At the lower end of a picking robot's suction tube we need a fitting that takes the cup. Cups wear and are swapped by hand with a spanner, so the thread must last.

The tube is drawn aluminium, 20 mm outside with a 2 mm wall, cut square. The cup comes on a hexagon nipple with a G1/8 thread, 7.5 mm long, and is 30 mm across. Air passes through the middle at 0.9 bar of vacuum, and the joint to the tube must be airtight. The cup pulls with 24 N at most, and about 20 N pushes back when it lands. The fitting goes down into full totes between other items. One per robot, 3,000 a year.

The holder is a plug with a head. Its spigot, 15.8 mm across and 12 mm long, is bonded into the tube's 16 mm bore. The 0.1 mm all round suits the adhesive and allows for a drawn bore. The bond covers π × 15.8 × 12 = 596 mm², so 24 N is only 0.04 MPa. It seals as well as holds, and needs no thread in a 2 mm wall.

The head is 12 mm thick, with a G1/8 thread 10 mm deep, more than the nipple's 7.5 mm, so the nipple seats on its face and not on the end of the thread. At 28 mm across, the head covers the tube's cut end and stays within the cup's outline, so it catches on nothing on the way down. On the way up a square back would be a ledge 4 mm wide round the tube, and could hook a bag or a flap. So that edge has a 3.5 mm chamfer at 45°, which leaves a ledge of 0.5 mm and still covers the tube's end.

If the head were round all over, a second spanner would have nothing to hold, and the torque of each cup change would go through the bond and up the tube into the robot. So two flats run along the head, 24 mm across, and a spanner on them takes that torque.

An 8.8 mm bore runs through, the thread's own core size, so one drill makes both. It is turned from 6061-T6 bar, the flats are milled, and it is anodised.

CAD program (CadQuery, mm):

```python
"""Cup holder. The tube's cut end is z = 0, and +Z points to the cup, which is down in use."""

import cadquery as cq

G1_8 = 9.73
LEAD_IN = 0.4

LANCE_D = 20
LANCE_WALL = 2
TUBE_SPIGOT = LANCE_D - 2 * LANCE_WALL - 0.2
SPIGOT_LENGTH = 12
HOLDER_D = 28
HOLDER_THICK = 12
HOLDER_CHAMFER = 3.5  # on the head's back edge, so that it hooks nothing on the way up
HOLDER_FLATS = 24  # across the two flats, for the spanner that holds the head
G1_8_CORE = 8.8
THREAD_DEPTH = 10

spigot = cq.Workplane("XY").circle(TUBE_SPIGOT / 2).extrude(-SPIGOT_LENGTH).faces("<Z").edges().chamfer(LEAD_IN)

holder = (
    cq.Workplane("XY")
    .circle(HOLDER_D / 2)
    .extrude(HOLDER_THICK)
    .faces("<Z").edges().chamfer(HOLDER_CHAMFER)
    .faces(">Z").edges().chamfer(LEAD_IN)
    .intersect(cq.Workplane("XY").box(HOLDER_FLATS, 2 * HOLDER_D, 2 * HOLDER_D))  # the flats
    .union(spigot)
)

result = (
    holder.faces(">Z")
    .workplane(origin=(0, 0, HOLDER_THICK))
    .cboreHole(G1_8_CORE, G1_8, THREAD_DEPTH)
)
```
